Underneath a 1:20 forklift, one piece carries both axles, closes the body and holds the counterweight. Millimetres; x forward from the front axle, z up from the floor.
- Axles: 3 diameter, turning, at x 0, z 20 and x -95, z 15.5. Their knurled ends, up to 3.15 across, must pass through the bearings. Up to 130 N on one bearing. The hubs' 6 mm bosses face inward at y ±20.9.
- Body: posts ending at z 13.5, at (-61, 0) and (-26, 0), cored for 2.2 screws. Between the wheels it is open ±31.4, but ±28.6 above z 22 ahead of x -32; deck underside z 37.5.
- Counterweight: posts ending at z 37.4, at (-105.5, ±12.5), for 2.2 screws with 4.2 heads, driven from below.
- Mast: two arms, y 15.5 to 18.5, swing on the front axle and must stop 6 degrees forward. Upright, their flat heel is 12.2 ahead, down to z 7.5; it pushes 240 N.
- Quantity: 20,000 a year.

I make this a tray in die-cast zinc, with a 1.5 mm floor. A narrow hull runs from end to end between the wheels, and notched wings fill the body's opening between the axles.

The axle holes are drilled 3.2 mm, straight through both walls. At the front axle the hull's sides stand at y 20.6, so each hub has 0.3 mm of side play. Ribs inside the front walls guide the mast's arms and lengthen the bearing to about 1.9 mm: 130 / (3 x 1.9) = 23 MPa. The front end is open to let the arms in.

A chin 2.5 mm thick hangs 4 mm below the floor, with its face 11.0 mm ahead of the axle, where the heel meets it at 6 degrees. The thin floor behind it is weakest: 240 x 4.75 / 15 mm³ = 76 MPa.

Two hollow towers rise to the counterweight. Their 5.4 mm bore passes the screw head, so standard 6.5 mm screws reach.

CAD program (OpenSCAD, mm):

```openscad
// Base.

$fn = 96;

DRAFT = 1;
WALL = 1.5;
SCREW_HOLE = 2.5;
FRONT_R = 20;
REAR_R = 15.5;
WHEELBASE = 95;
AXLE_Z = FRONT_R;
AXLES = [[0, AXLE_Z], [-WHEELBASE, REAR_R]];
AXLE_HOLE = 3.2;
SILL_Z = 12;
ARCH_Z = 35;
DECK_Z = 39;
BODY_Y = 33.2;
UNDER_DECK = DECK_Z - WALL;
ARCH_X = -81.6;
SILL_REAR = -72.5;
FLAP_X = -26.8;
FLAP_LEAN = 15;
FLAP_T = 1.7;
STEP_X = -30.6;
STEP_Z = [23.5, 31];
STEP_Y = 30;
BODY_POSTS = [[-61, 0], [-26, 0]];
HULL_Y = 20.45;
HULL_REAR = -113.2;
WING_Y = 31.3;
FLOOR_Z = SILL_Z + WALL;
BASE_TOP = UNDER_DECK - 0.1;
TOWER_BORE = 5.4;
WEIGHT_POSTS = [[-105.5, -12.5], [-105.5, 12.5]];
MAST_Y = [17, 18.5];
HEEL_X = 12.2;
ARM_R = 4;
TILT_FORWARD = 6;
// ribs in the base that guide the mast's arms, and the lip under its nose
CHEEK_Y = MAST_Y[1] + 0.1;
CHIN_Z = 8;
// the chin stops the heel of the mast
NOSE_X = (HEEL_X - (AXLE_Z - CHIN_Z) * sin(TILT_FORWARD)) / cos(TILT_FORWARD);
SIDES = [-1, 1];
CORNER_R = 1.5;
FLOOR_FILLET = 0.6;
EPS = 0.01;

function slope(angle) = tan(angle);

function flap_x(z) = FLAP_X + (z - SILL_Z) * slope(FLAP_LEAN);

// A block that narrows upwards from its size at z = 0; it starts lower by sink.
module drafted_block(size, h, sink = 0) {
    bottom = [for (s = size) s + 2 * sink * slope(DRAFT)];
    top = [for (s = size) s - 2 * h * slope(DRAFT)];
    translate([0, 0, -sink])
        linear_extrude(h + sink, scale = [top[0] / bottom[0], top[1] / bottom[1]])
            square(bottom, center = true);
}

// A round post that narrows upwards from radius r at z = 0; it starts lower by sink.
module drafted_post(r, h, sink = 0) {
    translate([0, 0, -sink])
        cylinder(h = h + sink, r1 = r + sink * slope(DRAFT), r2 = r - h * slope(DRAFT));
}

// Side view of the tray between the wheels: its walls follow the rear arch and the mud flap.
function base_wings(inset, top) =
    let (
        rear = SILL_REAR + 0.3 + 1.1 * inset,
        front = FLAP_T - 1.1 * inset,
        lean = (SILL_REAR - ARCH_X) / (ARCH_Z - SILL_Z),
        bottom = SILL_Z + inset
    )
    concat(
        [for (z = [bottom, top]) [flap_x(z) + front, z]],
        [for (z = [top, bottom]) [rear - (z - SILL_Z) * lean, z]]
    );

// Half section of a corner of the keel, with a fillet at the foot.
function corner_profile(bottom, top, fillet) =
    let (
        steps = 16,
        r_bottom = CORNER_R - (BASE_TOP - bottom) * slope(DRAFT),
        r_top = CORNER_R - (BASE_TOP - top) * slope(DRAFT),
        arc_x = r_bottom - fillet * tan(45 - DRAFT / 2)
    )
    concat(
        [[0, bottom]],
        fillet > 0
            ? [for (i = [0:steps])
                let (a = -90 + (90 - DRAFT) * i / steps)
                [arc_x + fillet * cos(a), bottom + fillet + fillet * sin(a)]]
            : [[r_bottom, bottom]],
        [[r_top, top], [0, top]]
    );

// The tray of the base: a narrow hull from end to end, and wings between the wheels. With an inset, its room.
module base_hull(inset) {
    grow = (BASE_TOP - SILL_Z) * slope(DRAFT);
    y = HULL_Y + grow - 1.1 * inset;
    rear = HULL_REAR + inset;
    nose = NOSE_X + grow + 10 * inset;
    top = BASE_TOP + (inset > 0 ? EPS : 0);

    module wings() {
        rotate([90, 0, 0])
            linear_extrude(100, center = true)
                polygon(base_wings(inset, top));
    }

    if (inset > 0)
        wings();
    else
        intersection() {
            wings();
            translate([HULL_REAR / 2, 0, SILL_Z])
                drafted_block([-HULL_REAR, 2 * WING_Y], BASE_TOP - SILL_Z + EPS, EPS);
        }

    // keel
    hull()
        for (x = [rear + CORNER_R, nose - CORNER_R], s = SIDES)
            translate([x, s * (y - CORNER_R), 0])
                rotate_extrude()
                    polygon(corner_profile(SILL_Z + inset, top, inset > 0 ? FLOOR_FILLET : 0));
}

// Room for the backing of the steps.
module base_notches() {
    front = flap_x(BASE_TOP) + 3;
    inner = STEP_Y - 2;
    outer = 40;
    for (s = SIDES)
        translate([(STEP_X + front) / 2, s * (inner + outer) / 2, BASE_TOP])
            mirror([0, 0, 1])
                drafted_block([front - STEP_X, outer - inner], BASE_TOP - STEP_Z[0] + 1.6, EPS);
}

module chin() {
    translate([NOSE_X - 2.5 / 2, 0, SILL_Z])
        mirror([0, 0, 1])
            drafted_block([2.5, 2 * CHEEK_Y], SILL_Z - CHIN_Z, EPS);
}

module ribs() {
    for (s = SIDES)
        translate([0, s * (CHEEK_Y + 0.5), FLOOR_Z])
            drafted_block([2 * ARM_R, 1], AXLE_Z + ARM_R - FLOOR_Z, EPS);
}

// hollow towers carry the counterweight
module towers() {
    for (p = WEIGHT_POSTS)
        translate([p[0], p[1], FLOOR_Z])
            drafted_post(TOWER_BORE / 2 + WALL, BASE_TOP - FLOOR_Z, EPS);
}

module bores() {
    for (p = WEIGHT_POSTS)
        translate([p[0], p[1], SILL_Z])
            drafted_post(TOWER_BORE / 2, BASE_TOP - WALL - SILL_Z, EPS);
}

module tower_screws() {
    for (p = WEIGHT_POSTS)
        translate([p[0], p[1], BASE_TOP - WALL - EPS])
            cylinder(h = WALL + 2 * EPS, d = SCREW_HOLE);
}

module body_screws() {
    for (p = BODY_POSTS)
        translate([p[0], p[1], SILL_Z - EPS])
            cylinder(h = FLOOR_Z - SILL_Z + 2 * EPS, d = SCREW_HOLE);
}

module axles() {
    for (a = AXLES)
        translate([a[0], 0, a[1]])
            rotate([90, 0, 0])
                cylinder(h = 2 * BODY_Y, d = AXLE_HOLE, center = true);
}

difference() {
    union() {
        difference() {
            base_hull(0);
            base_hull(WALL);
            base_notches();
        }
        chin();
        ribs();
        towers();
    }
    bores();
    tower_screws();
    body_screws();
    axles();
}
```
